Lower half of a handheld two-stick remote. Datum: middle of the underside, far side +y; mm.

- Outline shared with the upper half: 84 deep, sides bowed from 100 wide at the ends to 120; near-side recess 73 narrowing to 51.6, 23 deep. They meet at z = 30.4. The upper half's lip reaches 2 down inside the walls with 0.25 of play, and its tongue, 19.5 wide, closes the far wall down to z = 21.2.
- The upper half's 8 diameter posts end at z = 21, at (±43.5, -33) and (±50.5, 11). M3 x 25 countersunk screws enter from below.
- Circuit board, underside z = 17.4, 2.9 x 9.5 tapping screws at (±40.5, 2), (±14, 33.5). It drops in with a 3 mm lamp (x = 6.5) and a 2 mm square switch knob (centre sliding from x = -4 to -2) that reach through the far wall at z = 21.
- Battery holder 53 x 37.5, centred (0, 7), loaded from below through a flush cover 2.4 thick: 52 x 36.5 outside, 50 x 34.5 inside, with screw ears reaching x = ±36.75. A battery spacer between floor and board keeps the holder down; its two feet, 8 x 13 at (±31.5, 7), stand on the floor astride the ears' openings and take the cover's M3 screws.
- 60 N thumb load from above. 200 a year.

Printing in PETG suits 200 a year, and standing the part on its underside lets the 4 mm chamfer, the countersinks and the hatch's bevel build without support. Walls and floor are 2.4 mm, which makes the cover flush inside and out.

Four 8 mm posts rise to z = 21 to meet the upper half's, so the case screws clamp post on post and do not bend the floor. Four 7 mm bosses carry the board, with 2.5 mm pilots 9 mm deep for the tapping screws.

Four corner walls, 4.4 mm high and 0.25 mm clear, locate the holder. The hatch is smaller than the holder, so the floor still supports its rim. The hatch follows the cover with 0.25 mm of play and widens outward.

The far wall is cut away above z = 21 over a width of 20 mm. The lamp and the projecting knob can then come down with the board into half-openings in the wall's edge.

The part in build123d (millimetres):

```python
"""Case bottom."""

import math
from build123d import *

CASE_W, CASE_L, CASE_H, CASE_END_W, CASE_CHAMFER = 120, 84, 35, 100, 4
RECESS_MOUTH, RECESS_BACK, RECESS_DEPTH = 73, 51.6, 23
CORNER_R, FAR_CORNER_R = 4.5, 8
EDGE_LAND = 0.6  # a bevel ends in three square layers, not in a knife edge
SEAM_Z = CASE_H - CASE_CHAMFER - EDGE_LAND
WALL = 2.4
PRINT_PLAY = 0.25
CASE_LEAD_IN = 0.4
PANEL_W, PANEL_Z = 20, 21  # a tongue of the top closes the far wall over lamp and switch
POSTS = [(sx * x, y) for x, y in ((43.5, -33), (50.5, 11)) for sx in (-1, 1)]
POST_D = 8
POST_Z = 21
M3_CLEAR = 3.4
SINK_D = 6.8
BOSSES = [(sx * x, y) for x, y in ((40.5, 2), (14, 33.5)) for sx in (-1, 1)]
BOSS_D = 7
PILOT_D = 2.5
PILOT_L = 9
PCB_T = 1.6
PCB_TOP = 19
PCB_Z = PCB_TOP - PCB_T
LAMP_X = 6.5
LAMP_HOLE_D = 3.4
POWER_SWITCH_AT = (-3, 36.4)
SWITCH_THROW = 2
KNOB = 2
HOLDER_Y = 7
HOLDER_L = 53
HOLDER_W = 37.5
WELL_T, WELL_H, WELL_LEG = 1.6, 4.4, 10
HATCH_L = 50
HATCH_W = 34.5
HATCH_EAR_W = 8.5
COVER_SCREW_X = 31.5
UP = (Align.CENTER, Align.CENTER, Align.MIN)


def profile(points, plane=Plane.XZ):
    """A closed outline of straight lines on a plane."""
    with BuildSketch(plane) as sketch:
        with BuildLine():
            Polyline(*points, close=True)
        make_face()
    return sketch.sketch


def case_body(inset=0.0):
    """The case as one solid, or the room that lies inset from its outside."""
    near, far, back = -CASE_L / 2, CASE_L / 2, RECESS_DEPTH - CASE_L / 2
    edge = CASE_CHAMFER - inset * (2 - math.sqrt(2))
    with BuildPart() as body:
        with BuildSketch(Plane.XY.offset(inset)) as plan:
            with BuildLine():
                for side in (-1, 1):
                    ThreePointArc((side * CASE_END_W / 2, near), (side * CASE_W / 2, 0), (side * CASE_END_W / 2, far))
                    Polyline((side * CASE_END_W / 2, near), (side * RECESS_MOUTH / 2, near), (side * RECESS_BACK / 2, back))
                Line((-RECESS_BACK / 2, back), (RECESS_BACK / 2, back))
                Line((-CASE_END_W / 2, far), (CASE_END_W / 2, far))
            make_face()
            if inset:
                offset(amount=-inset, kind=Kind.INTERSECTION, mode=Mode.REPLACE)
            fillet(plan.vertices().group_by(Axis.Y)[1], CORNER_R + inset)
            fillet(plan.vertices().group_by(Axis.Y)[-1], FAR_CORNER_R - inset)
            fillet(plan.vertices().group_by(Axis.Y)[0], max(CORNER_R - inset, edge + 0.4))
        extrude(amount=CASE_H - 2 * inset)
        levels = body.edges().group_by(Axis.Z)
        chamfer(levels[0] + levels[-1], edge)
    return body.part


def seam_outline(inset):
    return Pos(0, 0, SEAM_Z - CASE_H / 2) * section(case_body(inset), Plane.XY.offset(CASE_H / 2), mode=Mode.PRIVATE)


def hatch(play):
    """The battery cover's outline with its bevel, which prints without support."""
    with BuildPart() as plug:
        for length, width in ((HATCH_L, HATCH_W), (2 * COVER_SCREW_X + HATCH_EAR_W, HATCH_EAR_W)):
            with BuildSketch(Plane.XY.offset(EDGE_LAND)) as face:
                RectangleRounded(length + 2 * (play + 1), width + 2 * (play + 1), 2.5 + play)
            with BuildSketch(Plane.XY.offset(WALL)):
                RectangleRounded(length + 2 * play, width + 2 * play, 1.5 + play)
            loft()
            extrude(face.sketch, amount=-EDGE_LAND)
    return plug.part


def countersunk_hole(length):
    """Clearance for an ISO 10642 M3 whose head is flush with z = 0."""
    with BuildPart() as hole:
        revolve(profile([(0, 0), (SINK_D / 2, 0), (M3_CLEAR / 2, (SINK_D - M3_CLEAR) / 2), (M3_CLEAR / 2, length), (0, length)]), Axis.Z)
    return hole.part


def wall_openings():
    """The lamp's hole and the switch's slot, both split by the lower edge of the top's tongue."""
    with BuildPart() as openings:
        with BuildSketch(Plane.XZ.offset(-CASE_L / 2 - 1)):
            with Locations((LAMP_X, PANEL_Z)):
                Circle(LAMP_HOLE_D / 2)
            with Locations((POWER_SWITCH_AT[0], PANEL_Z)):
                Rectangle(KNOB + SWITCH_THROW + 1, KNOB + 0.8)
        extrude(amount=WALL + 2)
    return openings.part


outside, room, mouth = case_body(), case_body(WALL), seam_outline(WALL)
opening, sink, windows = hatch(PRINT_PLAY), countersunk_hole(POST_Z), wall_openings()
well_l, well_w = HOLDER_L + 2 * PRINT_PLAY, HOLDER_W + 2 * PRINT_PLAY
with BuildPart() as bottom:
    add(outside)
    split(bisect_by=Plane.XY.offset(SEAM_Z), keep=Keep.BOTTOM)
    add(room, mode=Mode.SUBTRACT)
    extrude(mouth, amount=CASE_CHAMFER, dir=(0, 0, -1), mode=Mode.SUBTRACT)
    with Locations((0, CASE_L / 2, PANEL_Z)):
        Box(PANEL_W, 3 * WALL, CASE_H, align=UP, mode=Mode.SUBTRACT)
    # posts for the case screws, bosses for the board
    with Locations([(x, y, WALL / 2) for x, y in POSTS]):
        Cylinder(POST_D / 2, POST_Z - WALL / 2, align=UP)
    with Locations([(x, y, WALL / 2) for x, y in BOSSES]):
        Cylinder(BOSS_D / 2, PCB_Z - WALL / 2, align=UP)
    with Locations([(x, y, PCB_Z) for x, y in BOSSES]):
        CounterSinkHole(PILOT_D / 2, PILOT_D / 2 + 0.5, PILOT_L, 90)
    with Locations(POSTS):
        add(sink, mode=Mode.SUBTRACT)
    # four corners of the holder's well
    with BuildSketch(Plane.XY.offset(WALL)):
        with Locations((0, HOLDER_Y)):
            RectangleRounded(well_l + 2 * WELL_T, well_w + 2 * WELL_T, WELL_T)
            Rectangle(well_l, well_w, mode=Mode.SUBTRACT)
            Rectangle(well_l - 2 * WELL_LEG, 2 * well_w, mode=Mode.SUBTRACT)
            Rectangle(2 * well_l, well_w - 2 * WELL_LEG, mode=Mode.SUBTRACT)
    extrude(amount=WELL_H)
    with BuildSketch(Plane.XY.offset(WALL + WELL_H - CASE_LEAD_IN)), Locations((0, HOLDER_Y)):
        Rectangle(well_l, well_w)
    extrude(amount=CASE_LEAD_IN, taper=-45, mode=Mode.SUBTRACT)
    with Locations((0, HOLDER_Y)):
        add(opening, mode=Mode.SUBTRACT)
    add(windows, mode=Mode.SUBTRACT)

result = bottom.part
```
